This plate is half of one side's mounting surface for a welding fixture. Origin: middle of its lower edge, seen from the front; the frame's corner is 340 mm to the left.

Behind it are a hollow beam at y = 20 to 270 and a 40 mm corner plate at y = 295 to 335. Both are welded to it.

Fixture threads:
- M16: y = 25 at x = 315, 205, 95, -80, -195; y = 325 at x = 205, -80, -195, -305
- M20: (315, 280), (315, 325), (95, 280), (95, 325), (-305, 172)
- M12: (-305, 25)

A locator sits at (0, 297) with a 36 mm spigot, 10 long, and an M20 screw that reaches 38 mm behind the front. Fixture screws are 75 long, through a 37 mm plate and 3 mm washer. The load is 5 kN, 350 mm in front. Keep it light. We need 120 a year.

The fixture screws reach 75 - 37 - 3 = 35 mm into the plate. At 40 mm thick it gives them full thread, and they stop short of the beam behind. The overhung load tilts with 5 x 0.35 = 1.75 kN m, or 5.8 kN between thread rows 300 mm apart, which is little for M16.

S355 plate, 680 x 350 mm, is plasma-cut, and its seats and threads are machined after welding. Two windows of 230 x 190 mm take out 27 kg of 75 kg. They lie in front of the beam, so their edges can be welded to it. A 96 mm web stays between them under the locator.

The locator's bore is 36 mm and 11 deep, 1 mm more than the spigot, so the pin seats on its shoulder. The M20 thread behind it still engages 27 mm. Thread mouths are countersunk 0.5 mm. The top edge also has an M8 and an M6 thread.

The part in build123d (millimetres):

```python
"""Face plate B."""

from build123d import *

BLIND = {"box": 18, "guard": 18, "rail": 21, "edge": 8, "distributor": 12, "block": 18, "post": 26, "clip": 12, "glands": 14, "sole": 22, "adjuster": 22, "lid": 12, "upright": 12}  # depths of the blind threads
PITCH = {4: 0.7, 5: 0.8, 6: 1, 8: 1.25, 10: 1.5, 12: 1.75, 16: 2, 20: 2.5, 24: 3}  # ISO 261 coarse
EDGE_BREAK = 0.5
DEBURR = 0.3  # the cut edges of large plates are broken by hand before painting, wherever a hand meets them
FACE_T = 40
FACE_L = 680
FACE_H = 350
FACE_COLUMNS = (-315, -205, -95, 80, 195, 305)  # from the middle toward the corner
ROW_LOW, ROW_MID, ROW_SECOND, ROW_TOP = 25, 172, 280, 325
WINDOW, WINDOW_X, WINDOW_Y, WINDOW_R = (230, 190), 163, 158, 12
SLOT = (28, 76)
SLOT_X = 155
SLOT_R = 10
FACE_B_M20 = [(-x, y) for x in FACE_COLUMNS[0:3:2] for y in (ROW_SECOND, ROW_TOP)] + [(-FACE_COLUMNS[5], ROW_MID)]
FACE_B_M12 = [(-FACE_COLUMNS[5], ROW_LOW)]
FACE_B_M16 = [(-x, y) for x in FACE_COLUMNS for y in (ROW_LOW, ROW_TOP) if (-x, y) not in FACE_B_M20 + FACE_B_M12]
EDGE_HOLES, EDGE_HOLE_Z = [(8, -290), (6, -320)], 26  # thread and place on the top edge of face B
PIN_Y = 297
SPIGOT_D = 36
SPIGOT_SEAT = 11


def half_section(points):
    """An outline of (radius, height) points, to be revolved about Z."""
    with BuildSketch(Plane.XZ) as s:
        Polygon(*points, align=None)
    return s.sketch


def tapped_hole(size, depth):
    """A blind thread below z = 0, with its deeper tapping hole."""
    core, drilled = (size - PITCH[size]) / 2, depth + 3 * PITCH[size]
    with BuildPart() as p:
        revolve(half_section([(0, 0), (size / 2, 0), (size / 2, -depth), (core, -depth), (core, -drilled), (0, -drilled - 0.6 * core)]), Axis.Z)
    return p.part


def top_edges(part):
    """The edges of a plate's upper face."""
    return part.faces().sort_by(Axis.Z)[-1].edges()


def rim_edges(part):
    """The edges of both its faces."""
    return part.faces().sort_by(Axis.Z)[0].edges() + top_edges(part)


windows = [-WINDOW_X, WINDOW_X]
slots = []
m12 = FACE_B_M12
m16 = FACE_B_M16
m20 = FACE_B_M20
edge_holes = EDGE_HOLES

with BuildSketch() as slot:
    RectangleRounded(*SLOT, SLOT_R)
with BuildPart() as p:
    with BuildSketch():
        Rectangle(FACE_L, FACE_H, align=(Align.CENTER, Align.MIN))
        with Locations(*[(x, WINDOW_Y) for x in windows]):
            RectangleRounded(*WINDOW, WINDOW_R, mode=Mode.SUBTRACT)
    extrude(amount=FACE_T)
    chamfer(rim_edges(p) + p.edges().filter_by(Axis.Z).filter_by(lambda e: abs(e.center().X) > FACE_L / 2 - 1), DEBURR)
    for y in slots:
        extrude(Pos(SLOT_X, y) * slot.sketch, FACE_T, mode=Mode.SUBTRACT)
        chamfer(p.edges(Select.LAST).group_by(Axis.Z)[-1], DEBURR)
    for size, places in ((12, m12), (16, m16), (20, m20)):
        for x, y in places:
            with Locations((x, y, FACE_T)):
                CounterSinkHole(size / 2, size / 2 + EDGE_BREAK, counter_sink_angle=90)
    with Locations((0, PIN_Y, FACE_T)):
        Hole(20 / 2)
        Hole(SPIGOT_D / 2, SPIGOT_SEAT)
    chamfer(p.edges().filter_by(GeomType.CIRCLE).filter_by(lambda e: abs(e.radius - SPIGOT_D / 2) < 0.01).sort_by(Axis.Z)[-1], EDGE_BREAK)
    for size, x in edge_holes:
        with Locations(Plane((x, FACE_H, EDGE_HOLE_Z), z_dir=(0, 1, 0))):
            add(tapped_hole(size, BLIND["edge"]), mode=Mode.SUBTRACT)

result = p.part
```
